A turret's base plate has to be joined to its spindle so that it can be lowered on from above, driven without slip and trimmed level about the front-to-rear axis, at assembly and in service; 200 joints a year. Heights count from the plate's top face: the spindle has a 19 mm shoulder at -3 mm, above it a 15.98 mm end that reaches 15.5 mm and has an M6 thread, and a fixed cross pin, 4 mm thick and 24 mm long, at 1 mm and at 45° to the plate's front edge. The plate has a 28 mm bore and four M8 threads on a 43 mm circle, to the front, rear, left and right of the axis; the drive brings up to 6 N·m, a careless push and the weights tip the joint with 60 N·m, and moving parts leave a space 38 mm in radius and 38 mm high.

The joint has to centre, drive, clamp and level. It is turned from stainless 303, because the levelling threads are used again in service and steel threads stand that better than aluminium ones.

A 16 mm bore fits the spindle with 0.02 mm of play, and an M6 screw from above pulls the hub onto the shoulder. A 27.96 mm pilot centres the plate. A slot across the underside, 4.02 mm wide and open downward, drops over the cross pin as the turret is lowered. Each pin end stands out 4 mm at a mean radius of 10 mm: 6,000 / 20 = 300 N. The round pin meets the slot's flat side along a 4 mm line, where Hertz gives about 1,100 MPa, so the stainless yields there; at some 700 MPa it settles to a flat 0.1 mm wide and less than 0.001 mm deep, which the drive can bear.

The hub rests on a 56 mm foot, while its body is 75 mm wide and stands 6 mm clear of the plate outside that foot. Two M5 set screws go through this rim, 32 mm to the left and right of the axis, and press on the plate to trim it against the four M8 screws. The M6 head sits in a 19 mm boss on top.

The part in build123d (millimetres):

```python
"""Hub. Its z = 0 is the spindle's shoulder, 3 mm below the plate's top face; in the constants that face lies at 217."""

import math
from build123d import *

UP = (0, 0, 1)
UNDER_FACE = (Align.CENTER, Align.CENTER, Align.MAX)


def polar(radius, angle):
    return radius * math.cos(math.radians(angle)), radius * math.sin(math.radians(angle))


def bolt_circle(diameter, count, start=0):
    return [polar(diameter / 2, start + 360 * k / count) for k in range(count)]


PLATE = 9.5
CLEAR = {2.5: 2.9, 3: 3.4, 4: 4.5, 5: 5.5, 6: 6.6, 8: 9}
CAP_HEAD = {2.5: 4.5, 3: 5.5, 4: 7, 5: 8.5, 6: 10, 8: 13}
COUNTERBORE = {d: head + 1 for d, head in CAP_HEAD.items()}
SPINDLE_D, SPINDLE_END_D = 19, 16
HUB_SHOULDER_Z = 214
SPINDLE_TOP = 232.5
DRIVE_PIN_D = 4
DRIVE_PIN_Z = 218
DRIVE_PIN_ANGLE = 45
DRIVE_SLOT_DEPTH = DRIVE_PIN_Z + DRIVE_PIN_D / 2 + 0.5 - HUB_SHOULDER_Z
SWING_Z = 207.5
SWING_TOP = SWING_Z + PLATE
HUB_D, HUB_Z, HUB_TOP, HUB_FOOT_D, HUB_PILOT_D, HUB_BOSS_TOP, HUB_SCREW_Z = 75, 223, 238, 56, 28, 254, 242
HUB_SCREWS, LEVEL_SCREWS = bolt_circle(43, 4), bolt_circle(64, 2)


def seat(at, way):
    """A place on a face: z points out of the face."""
    return Location(Plane(origin=at, z_dir=way))


def level(points, z):
    return [(x, y, z) for x, y in points]


def turned(*profile, mode=Mode.ADD):
    """Revolves a profile of (diameter, z) about the z axis."""
    revolve(Face(Wire.make_polygon([(d / 2, 0, z) for d, z in profile])), Axis.Z, mode=mode)


def holes(points, way, d, depth):
    with Locations(*[seat(at, way) for at in points]):
        Cylinder(d / 2, depth, align=UNDER_FACE, mode=Mode.SUBTRACT)


pilot = HUB_PILOT_D - 0.04
steps = [(SPINDLE_END_D + 0.6, HUB_SHOULDER_Z), (pilot - 1, HUB_SHOULDER_Z), (pilot, HUB_SHOULDER_Z + 0.5), (pilot, SWING_TOP), (HUB_FOOT_D, SWING_TOP),
         (HUB_FOOT_D, HUB_Z), (HUB_D - 1, HUB_Z), (HUB_D, HUB_Z + 0.5), (HUB_D, HUB_TOP - 0.5), (HUB_D - 1, HUB_TOP), (SPINDLE_D, HUB_TOP),
         (SPINDLE_D, HUB_BOSS_TOP - 0.8), (SPINDLE_D - 1.6, HUB_BOSS_TOP), (COUNTERBORE[6], HUB_BOSS_TOP), (COUNTERBORE[6], HUB_SCREW_Z), (CLEAR[6], HUB_SCREW_Z),
         (CLEAR[6], SPINDLE_TOP + 1), (SPINDLE_END_D, SPINDLE_TOP + 1), (SPINDLE_END_D, HUB_SHOULDER_Z + 0.3)]
top = HUB_TOP - HUB_SHOULDER_Z
with BuildPart() as hub:
    turned(*[(d, z - HUB_SHOULDER_Z) for d, z in steps])
    holes(level(HUB_SCREWS, top), UP, CLEAR[8], top)
    holes(level(LEVEL_SCREWS, top), UP, 5, top)
    with BuildSketch():  # takes the drive pin
        SlotOverall(HUB_PILOT_D + 6, DRIVE_PIN_D + 0.02, rotation=DRIVE_PIN_ANGLE)
    extrude(amount=DRIVE_SLOT_DEPTH, mode=Mode.SUBTRACT)

result = hub.part
```
